Each drone has two cruise motors, and each needs a mount between it and a flat plywood firewall of 35 mm radius: 400 a year. The motor's can is 50 mm across. Its base takes four M3 screws from behind on a 30 mm circle, and the firewall has clearance for their heads. The firewall can hold M3 nuts with 10 mm flanges wherever they fit. The motor must come off from the front with a hex key, with the can in place. Measured from the shaft's axis, three motor leads cross the mount's plane 14.5 mm below, within a 10 mm width. Cooling air enters the firewall through a 20 x 8 mm slot 24 mm above. The motor pulls forward with 50 N and turns with up to 1.2 N m.

The screws into the firewall have to be reached past the can. A 57 mm circle puts the edge of a 5.5 mm head at 25.75 mm radius, just outside the can's 25 mm, and still keeps the nut flanges within the firewall.

Four arms at 45° join this circle to the motor's. They leave the air slot above and the leads below uncovered, which a full disc would not. The arms are 8 mm wide and meet in a 22 mm hub with a 10 mm hole.

The plate is 2.5 mm 6061, laser-cut. Each arm takes 12.5 N over 13.5 mm. At the motor's screw hole, where 4.6 mm of width remains, that gives 169 / 4.8 = 35 MPa, far below yield.

CAD program (OpenSCAD, mm):

```openscad
// Cross mount.

$fn = 96;

eps = 0.01;
cross_thick = 2.5;
cross_circle = 57;
tractor_motor_circle = 30;

module slot(length, width) {
    hull()
        for (x = [-length / 2, length / 2])
            translate([x, 0]) circle(d = width);
}

module polar(circle, count, start = 45) {
    for (k = [0 : count - 1])
        rotate(start + 360 * k / count)
            translate([circle / 2, 0])
                children();
}

module cross() {
    difference() {
        linear_extrude(cross_thick) {
            for (angle = [45, 135])
                rotate(angle) slot(cross_circle, 8);
            circle(11);
        }
        translate([0, 0, -eps])
            linear_extrude(cross_thick + 2 * eps) {
                circle(5);
                for (circle_d = [cross_circle, tractor_motor_circle])
                    polar(circle_d, 4) circle(1.7);
            }
    }
}

cross();
```
